Staff switch, stop, charge and release a classroom robot at one small panel on its back.

- It lies in a recess with a flat floor of 104 × 124 mm, over a window of 76 × 96 mm. All bodies and nuts must pass the window.
- M3 threads wait behind the floor, 44 mm to each side of the middle and 54 mm above and below.
- Stop button: 22 mm type to IEC 60947-5-1, head 38 mm across, standing 23 mm above the plate. It must be the easiest to hit, and may be slapped with 100 N.
- Brake release: 12 mm push button, standing 3 mm above the plate, nut 16 mm over corners.
- Power: snap-in rocker, cut-out 19.2 × 12.9 mm, frame 21 × 15 mm.
- Charging socket: 8 mm thread.
- 50 a year.

Every feature is an opening in a flat plate, so one laser cut makes the part. Aluminium 2 mm thick is enough: over the 76 mm window a 100 N slap bends it by roughly 0.2 mm. It is painted.

The plate measures 100 × 120 mm. That covers the window by 12 mm all round, takes the four screws in this border and leaves 2 mm of flat floor round the plate.

The stop button sits alone in the upper half, on the middle line. Rocker and charging socket share a row 52 mm below it. The brake release stands to one side, with about 14 mm between its head and the stop button's. A palm spans that gap, but the release stands 20 mm lower, so a slap doesn't catch it. Its nut still passes the window's edge by 2 mm.

The model, in build123d:

```python
"""Switch panel."""

from build123d import *

PANEL_W = 100
PANEL_H = 120
PANEL_T = 2
PANEL_SCREWS = [(x, y) for x in (-44, 44) for y in (-54, 54)]
STOP_AT = (0, 22)
SWITCH_AT = (-16, -30)
JACK_AT = (20, -30)
RELEASE_AT = (-28, -6)
CLEAR = {3: 3.4, 4: 4.5, 5: 5.5, 6: 6.6}
DOWN = (Align.CENTER, Align.CENTER, Align.MAX)


def holes(places, diameter, depth=None):
    """Holes in the part being built: through, or blind from each place along its -Z."""
    with Locations(list(places)):
        Cylinder(diameter / 2, depth or 60, align=DOWN if depth else Align.CENTER, mode=Mode.SUBTRACT)


def panel_outline(grow):
    with BuildSketch() as outline:
        RectangleRounded(PANEL_W + 2 * grow, PANEL_H + 2 * grow, max(8 + grow, 5))
    return outline.sketch


outline = panel_outline(0)
with BuildPart() as panel:
    extrude(outline, PANEL_T)
    holes(PANEL_SCREWS, CLEAR[3])
    holes([STOP_AT], 22.3)  # IEC 60947-5-1 panel hole
    holes([JACK_AT], 8.2)
    holes([RELEASE_AT], 12.2)
    with Locations(SWITCH_AT):
        Box(19.2, 12.9, 10, mode=Mode.SUBTRACT)

result = panel.part
```
